Half a million of these are needed each year, five to a toy robot, to shut magnets into small round cells for good. The cell is an ABS tube; from the centre of its open end, the bore is 8.4 mm across and 9 mm deep, and the wall is 1 mm thick. Inside, a magnet roller 6 mm across and 5 mm long must be free to tumble in every direction, and it may not escape when the toy falls 850 mm or 1 kg drops on it from 100 mm.

Two needs pull against each other: a plug to locate the cap, and room for the roller. Its diagonal is √(6² + 5²) = 7.8 mm. A plug 1 mm long leaves 8 mm of the 9 mm bore, so the roller still turns over.

The cap is ABS like the tube, since the two are welded together ultrasonically, and injection moulding suits half a million a year. The flange is 10.4 mm across, the same as the tube's outside, and 1 mm thick. The plug is 8.1 mm across, which gives 0.15 mm of play a side, with a 0.3 mm chamfer to find the bore.

A ridge 0.3 mm high runs round the flange over the middle of the tube's 1 mm wall. It melts first and closes the cell all round. The cap is round, so it can go in at any angle.

The model, in build123d:

```python
"""Cell cap. Shuts a round cell: the flange stands on z = 0, the plug and the bead point up."""

import math
from build123d import *

DRAFT = 0.5  # degrees, where no other angle is given; nothing on this cap takes it
INNER_R = 0.6
PLAY = 0.15  # a side, at every lip and plug
LEAD_IN = 0.3  # chamfer of the plug
BEAD_H, BEAD_TIP, BEAD_FLANK = 0.3, 0.15, 30  # energy director of 60 degrees
CELL = (8.4, 8.3)  # width and depth of the roller's room before welding, which takes BEAD_H off the depth; just larger than the roller's diagonal, so that it tumbles
TUBE_WALL = 1.0  # round cells
CAP_T, CAP_PLUG = 1.0, 1.0
BEAD_ROOT = BEAD_TIP + 2 * BEAD_H * math.tan(math.radians(BEAD_FLANK))
TUBE_D = CELL[0]


def inset(outline, by, least_r=0):
    """The outline drawn inward, with no corner tighter than least_r."""
    with BuildSketch() as inner:
        add(outline)
        offset(amount=-by - least_r)
        if least_r:
            offset(amount=least_r)
    return inner.sketch


def disc(d):
    with BuildSketch() as plan:
        Circle(d / 2)
    return plan.sketch


def tapered(plan, start, end, angle=DRAFT):
    """The plan drawn from the height start to the height end, narrowing on its way."""
    with BuildPart() as prism:
        extrude(plan.moved(Pos(0, 0, start)), amount=end - start, dir=(0, 0, 1))
        draft(prism.faces().filter_by(Axis.Z, reverse=True), Plane((0, 0, start), z_dir=(0, 0, end - start)), angle)
    return prism.part


def bead(outline, line, root, tip):
    """A ridge that follows the outline, line inside it."""
    with BuildPart() as ridge:
        add(tapered(inset(outline, line - BEAD_ROOT / 2, INNER_R), root, tip, BEAD_FLANK))
        add(tapered(inset(outline, line + BEAD_TIP / 2, BEAD_TIP + BEAD_ROOT / 2), tip, root, BEAD_FLANK), mode=Mode.SUBTRACT)
    return ridge.part


flange = disc(TUBE_D + 2 * TUBE_WALL)
with BuildPart() as cap:
    extrude(flange, amount=CAP_T)
    extrude(disc(TUBE_D - 2 * PLAY), amount=CAP_T + CAP_PLUG)
    chamfer(cap.edges().sort_by(Axis.Z)[-1], LEAD_IN)
    add(bead(flange, TUBE_WALL / 2, CAP_T, CAP_T + BEAD_H))

result = cap.part
```
